Requirements for a small drive pinion, 120 a year:

- It sits on a gear motor's 4 mm shaft, 12 mm long from the motor's face, with a flat from 4 mm outward, 1.5 mm from the axis.
- It drives an acetal spur gear of module 1, 116 teeth, 20° pressure angle and 4 mm face width. The centres are 68 mm apart.
- On one motor the gear's near side is 8.5 mm from the motor's face, on the other 10 mm. One pinion must suit both.
- The motor's mounting wall fills the first 2.5 mm from its face. On it lie the heads of two M2.5 screws, 4.7 mm across and 1.4 mm high, centred 8.5 mm either side of the shaft's axis.
- Torque 0.25 N m, speed up to 90 rpm, in short steps both ways.
- It runs dry and exposed to dust.

Background: the pair turns the wheel that drops cups from a farm drone.

The centre distance leaves 2 × 68 − 116 = 20 teeth. At 0.25 N m and a 10 mm pitch radius the tooth force is 25 N. Over a 4 mm face that is about 20 MPa at the root, so strength doesn't choose the material. Brass does well here because it cuts cleanly, doesn't rust and runs dry against acetal.

A hub, 5.5 mm long and 11 mm across, stands on the motor's side. Placed 3 or 4.5 mm from the motor's face, it brings the teeth level with either gear and clears the mounting wall. In the nearer place it stands between the screw heads, with 0.65 mm to spare on each side.

An M3 set screw in the hub's middle lands on the shaft's flat in both positions. The 3.5 mm of hub wall gives it seven turns of thread.

The hub is smaller than the 17.5 mm root circle, so the hob runs out freely over it. The blank is turned and reamed to 4.02 mm from bar, then hobbed, with the teeth thinned by 0.12 mm for backlash.

The part in OpenSCAD (millimetres):

```openscad
// Pinion. z = 0 is the teeth's side toward the motor, 8.5 or 10 mm from the motor's face; z points away from the motor.

$fn = 96;

M3 = 3;
GEAR_MODULE = 1;
PINION_TEETH = 20;
BACKLASH = 0.12;
GEAR_W = 4;
PINION_HUB_D = 11;
PINION_HUB_L = 5.5;
PINION_BORE = 4.02;
BORE_CHAMFER = 0.3;
eps = 0.01;

function polar(radius, degrees) = radius * [cos(degrees), sin(degrees)];

// Points of the arc from a through b to c.
function arc(a, b, c, steps = 12) =
    let (
        u = b - a,
        v = c - a,
        centre = a + [v.y * (u * u) - u.y * (v * v), u.x * (v * v) - v.x * (u * u)] / (2 * cross(u, v)),
        from = a - centre,
        to = c - centre,
        start = atan2(from.y, from.x),
        sweep = atan2(cross(from, to), from * to)
    )
    [for (i = [0:steps]) centre + polar(norm(from), start + sweep * i / steps)];

// Involute teeth of 20 degrees, the first centred on +x.
module spur_outline(teeth) {
    pitch = GEAR_MODULE * teeth / 2;
    base = pitch * cos(20);
    root = pitch - 1.25 * GEAR_MODULE;
    tip = pitch + GEAR_MODULE;

    function involute(r) = r <= base ? 0 : sqrt(pow(r / base, 2) - 1) * 180 / PI - acos(base / r);
    function half(r) = (PI * GEAR_MODULE / 2 - BACKLASH) / (2 * pitch) * 180 / PI + involute(pitch) - involute(r);

    polygon([
        for (k = [0:teeth - 1])
            let (a = k * 360 / teeth)
            each concat(
                arc(polar(root, a - half(root)), polar(pitch, a - half(pitch)), polar(tip, a - half(tip))),
                arc(polar(tip, a + half(tip)), polar(pitch, a + half(pitch)), polar(root, a + half(root)))
            )
    ]);
}

module pinion() {
    difference() {
        union() {
            linear_extrude(GEAR_W) spur_outline(PINION_TEETH);
            translate([0, 0, -PINION_HUB_L])
                cylinder(d = PINION_HUB_D, h = PINION_HUB_L + eps);
        }

        translate([0, 0, -PINION_HUB_L - eps])
            cylinder(d = PINION_BORE, h = PINION_HUB_L + GEAR_W + 2 * eps);
        translate([0, 0, -PINION_HUB_L - eps])
            cylinder(
                r1 = PINION_BORE / 2 + BORE_CHAMFER + eps,
                r2 = PINION_BORE / 2 - eps,
                h = BORE_CHAMFER + 2 * eps
            );

        translate([0, 0, -PINION_HUB_L / 2])
            rotate([0, 90, 0])
                cylinder(d = M3, h = PINION_HUB_D);
    }
}

pinion();
```
